Heights are from the part's lower end.
- Job: the front left upright of a cleanroom storage rack with four shelves.
- Hollow shelf rails, 25 mm square, butt against it at centre heights 398.5, 698.5, 998.5 and 1,298.5. At each height one runs right and one runs rearward.
- Guard bars of 6 mm run rearward at 486, 786, 1,086 and 1,386. Each enters the post by 4 mm.
- At the top, a 25 mm square rail runs rearward. Its end is cut at 45° and its upper face is at 1,461.
- A 25 mm square plate closes the bottom. Its boss, 21.4 mm in diameter, stands 8 mm up inside.
- Load: 1,100 N downward, and 110 N sideways at the floor, up to 49 mm below the lower end.
- Purge gas must pass from this part into the shelf rails while the seams are made.
- Wiped with isopropanol; no open pockets. 200 a year.

The post has to be hollow for the boss and the gas, and as wide as the rails that meet it. Stock 304 square tube, 25 × 25 × 1.5, does both and needs only sawing and drilling.

Strength is ample. The downward load gives 1,100 / 138 mm² = 8 MPa. The sideways load bends the leg below the first rail: 110 N × 435 mm / 1,000 mm³ = 48 MPa.

The top is cut at 45° to match the rail, so one welded seam closes both tubes without a cap. The bottom is square for the plate.

All twelve holes go through one wall only, on the two inner faces, so the outer faces stay plain to wipe. Eight are 5 mm vents on the shelf rails' centres, hidden once the rails are welded on. Four are 6.2 mm sockets that locate the guard bars for welding.

The model, in build123d:

```python
"""Left front post."""

from build123d import *

HEIGHT = 1500
TUBE, TUBE_WALL, TUBE_R = 25, 1.5, 2
TIERS, FIRST_SHELF, TIER_PITCH = 4, 450, 300
ROD_RISE = 75
ROD_HOLE = 6.2
VENT_D = 5  # lets the welding purge gas into each rail
PORT_D, PORT_LEVELS = 10, (590, 1190)  # purge ports: stoppered in the polishing bath, then plugged
LEVELS = [FIRST_SHELF + k * TIER_PITCH for k in range(TIERS)]
LEFT, RIGHT = FRONT, REAR = SIDES = (-1, 1)
PLATE_Z, PLATE_T = 35, 4  # dressed flush with the post
POST_Z = PLATE_Z + PLATE_T


def tube(length):
    """Square tube along z, from 0."""
    with BuildPart() as part:
        with BuildSketch():
            RectangleRounded(TUBE, TUBE, TUBE_R)
            offset(amount=-TUBE_WALL, mode=Mode.SUBTRACT)
        extrude(amount=length)
    return part.part


def post_holes(end, side):
    """Place, direction and diameter of each hole in a post."""
    across, along = Vector(0, side, 0), Vector(end, 0, 0)
    holes = [(z - TUBE / 2, way, VENT_D) for z in LEVELS for way in (across, along)]
    holes += [(z + ROD_RISE, across, ROD_HOLE) for z in LEVELS]
    if side == REAR:
        holes += [(z + ROD_RISE, along, ROD_HOLE) for z in LEVELS]
    if (end, side) == (LEFT, REAR):  # the rear rods are fed in through this post
        holes += [(z + ROD_RISE, -along, ROD_HOLE) for z in LEVELS]
    if (end, side) == (RIGHT, REAR):
        holes += [(z, across, PORT_D) for z in PORT_LEVELS]
    return [(Vector(0, 0, z - POST_Z) - way * TUBE / 2, way, d) for z, way, d in holes]


end = LEFT
side = FRONT

with BuildPart() as post:
    add(tube(HEIGHT - POST_Z))
    split(bisect_by=Plane((0, 0, HEIGHT - POST_Z - TUBE / 2), z_dir=(0, side, -1)))  # mitre
    for at, way, d in post_holes(end, side):
        with Locations(Plane(at, z_dir=-way)):
            Hole(d / 2, TUBE / 4)

result = post.part
```
